On a gripper for quilted panels, this part slides sideways and carries four needle heads. It hangs under three carriages, at its middle and 170 mm to each side; each has a flat underside with two M5 threads 32 mm apart along the part. The heads hang below it on 16 mm square rods, 95 and 285 mm either side of the middle, each with an M8 thread in its end, and they mustn't turn. A servo on the middle carriage pulls with up to 520 N, which the heads pass to the panel 0.32 m below the carriages. The robot carries it all, so weight counts; 40 a year.

The pull acts far below the guides: 520 N at 0.32 m is 166 N m that tries to roll the bar off its carriages. With a top face that is flat over 34 mm between its rounded edges, six M5 screws each hold 166 / (6 × 0.017) = 1.6 kN, which they do easily.

A solid 40 mm bar would be heavy, and long screws would crush a plain tube. So the section is extruded with two inner webs, 10 mm apart, and 2 mm side walls. The M8 and M5 screws pass between the webs, which take the clamping force.

A groove 16.4 mm wide and 2 mm deep runs along the underside. Each square rod sits in it and can't turn, with no pin or second screw. The heads of the M5 screws bear on its floor.

The bar is sawn to 630 mm, which leaves 30 mm beyond the outer heads, then drilled through from the top and anodised.

The part in CadQuery (millimetres):

```python
"""Short bar. It runs along z from one end, at z = 0, with its top toward +y."""

import cadquery as cq

CLEARANCE = {5: 5.5, 8: 9}
BAR = 40
HANGER = 16
WEBS = (5, 7)
BAR_GROOVE = 2
HUB_SPAR = 170
SHORT_HEADS = [-285, -95, 95, 285]
CARRIAGE_BOLTS = (-16, 16)
SHORT_GUIDES = (-HUB_SPAR, HUB_SPAR)

length = 2 * SHORT_HEADS[-1] + 60
half, groove, floor = BAR / 2, HANGER / 2 + 0.2, BAR_GROOVE - BAR / 2


def panel(x0, x1, y0, y1, radius):
    """A bar-long prism with rounded corners."""
    return (
        cq.Workplane("XY")
        .center((x0 + x1) / 2, (y0 + y1) / 2)
        .rect(x1 - x0, y1 - y0)
        .extrude(length)
        .edges("|Z")
        .fillet(radius)
    )


# The groove in its underside keeps the hangers from turning.
hanger_groove = (
    cq.Workplane("XY")
    .center(0, -half)
    .rect(2 * groove, 2 * BAR_GROOVE)
    .extrude(length)
)

# A chamber on each side of two webs, between which its screws clamp.
side = panel(WEBS[1], half - 2, floor + 2, half - 2, 1)
middle = panel(-WEBS[0], WEBS[0], floor + 4, half - 4, 1)

bar = (
    panel(-half, half, -half, half, 3)
    .cut(hanger_groove)
    .cut(side)
    .cut(side.mirror("YZ"))
    .cut(middle)
)

top = cq.Workplane(cq.Plane(origin=(0, half, length / 2), xDir=(0, 0, 1), normal=(0, 1, 0)))
bar = (
    bar.copyWorkplane(top)
    .pushPoints([(z, 0) for z in SHORT_HEADS])
    .hole(CLEARANCE[8])
    .copyWorkplane(top)
    .pushPoints([(z + b, 0) for z in (0, *SHORT_GUIDES) for b in CARRIAGE_BOLTS])
    .hole(CLEARANCE[5])
)

result = bar
```
